- Two spray heads share one paint supply. This piece sets the flow to one head and is exchanged to trim the balance.
- It lives across a bolted joint, whose face is the datum. On the supply side is a 5 mm bore, 6 mm deep, with a 3 mm way leaving its floor within 0.7 mm of centre.
- On the head side is a recess 1.2 mm deep, holding an O-ring of 6 mm bore; a 3 mm way starts at the middle of its floor.
- Flow: 750 cc/min at 50 mPa s. The standard piece may lose 0.3 bar at most.
- Changing it must need no tool once the joint is open.
- Paint and solvent at up to 6 bar.

With the joint open, the piece should simply lift out, so it has no thread. It is a plain 4.9 mm acetal sleeve, 7.1 mm long, trapped in the 7.2 mm between bore floor and recess floor. The part that stands 1.1 mm out of the joint gives a fingernail a hold and passes inside the O-ring.

The metering bore is 2 mm. At 750 cc/min paint runs through it at 4 m/s, which costs about 0.08 bar of velocity head and 0.04 of friction, so the total stays under the 0.3 bar allowed, entry losses included. Only the last 2.8 mm is that narrow; the rest is 3 mm, like the way behind it. A different balance needs only another drill for the short bore.

All of it is turned in one chucking, with 0.3 mm chamfers at both ends to lead it in.

The model, in OpenSCAD:

```openscad
// Restrictor.

$fn = 96;

RESTRICTOR_L = 6;
RESTRICTOR_BORE = 2;
GLAND = 1.2;  // depth of the groove for a 1.5 cord
EDGE = 0.3;
PLAY = 0.1;

// Height of a drill's point.
function point_of(d, angle = 118) = d / 2 / tan(angle / 2);

module restrictor() {
    r = (5 - PLAY) / 2;
    inlet_r = 3 / 2;
    bore_r = RESTRICTOR_BORE / 2;
    top = GLAND - PLAY;

    rotate_extrude()
        polygon([
            // outer line with its chamfers
            [r - EDGE, -RESTRICTOR_L],
            [r, -RESTRICTOR_L + EDGE],
            [r, top - EDGE],
            [r - EDGE, top],
            // stepped bore, from the top down
            [bore_r, top],
            [bore_r, -2 + point_of(3 - RESTRICTOR_BORE)],
            [inlet_r, -2],
            [inlet_r, -RESTRICTOR_L]
        ]);
}

restrictor();
```
